- One of two ties that hold a drone's removable nose to the fuselage at its shoulders. It lies inside, across the joint.
- Datum: the screw on the nose's side. The fuselage's screw is 35 mm further aft; the joint lies 15 mm aft.
- Both are M3 × 8 button-head screws from outside. Under the head, the nose's screw passes 2.5 mm of shell and the fuselage's 4.5 mm before it reaches this piece.
- A loose nut can't be held there, since the nose is closed when the second screw goes in.
- Pull along the piece: about 25 N at 4 g, up to 100 N on landing.
- The nose comes off at every battery change.
- Room: 11 mm wide, 4.4 mm deep, in a notch of the nose's plywood frame, 16 to 19 mm aft. The nose's screw, which ends 5.5 mm deep, is clear of that frame.
- 40 a year.

With no way to hold a nut, the link has to be its own nut. That rules out plastic, where a thread undone at each battery change would soon strip. I laser-cut it from aluminium 6061-T6, then drill and tap it M3 at both ends.

The screws fix the thickness. The fuselage's screw has 8 - 4.5 = 3.5 mm left when it reaches the link. A 3.42 mm plate uses nearly all of that, almost seven turns of thread, and a thicker one would add next to nothing.

The pull is small. Beside a hole the section is (9 - 3) × 3.42 = 20.5 mm², so 100 N gives 5 MPa. The 9 mm width is there to leave 3 mm of metal on each side of the thread. Ends rounded about the holes make it 44 mm long, and tumbling takes off the burrs that would scratch the shell.

The model, in FreeCAD:

```python
"""Nose link."""

import FreeCAD as App
import Part
from FreeCAD import Vector

LINK_SCREWS_X = (-420, -385)  # the nose's and the fuselage's, from the wing's leading edge, aft positive
NOSE_LINK_W = 9
NOSE_LINK_T = 3.42


def make_nose_link():
    """Ties the nose's shoulder to the fuselage's. The origin is midway between the screws, 17.5 mm aft of the nose's, on the face against the shell; x aft, z outward"""
    x = (LINK_SCREWS_X[1] - LINK_SCREWS_X[0]) / 2
    r = NOSE_LINK_W / 2
    outline = Part.Wire([
        Part.LineSegment(Vector(-x, -r, 0), Vector(x, -r, 0)).toShape(),
        Part.Arc(Vector(x, -r, 0), Vector(x + r, 0, 0), Vector(x, r, 0)).toShape(),
        Part.LineSegment(Vector(x, r, 0), Vector(-x, r, 0)).toShape(),
        Part.Arc(Vector(-x, r, 0), Vector(-x - r, 0, 0), Vector(-x, -r, 0)).toShape(),
    ])
    link = Part.Face(outline).extrude(Vector(0, 0, -NOSE_LINK_T))
    holes = [Part.makeCylinder(1.5, NOSE_LINK_T + 2, Vector(sx, 0, -NOSE_LINK_T - 1)) for sx in (-x, x)]
    return link.cut(holes)


result = make_nose_link()
Part.show(result)
```
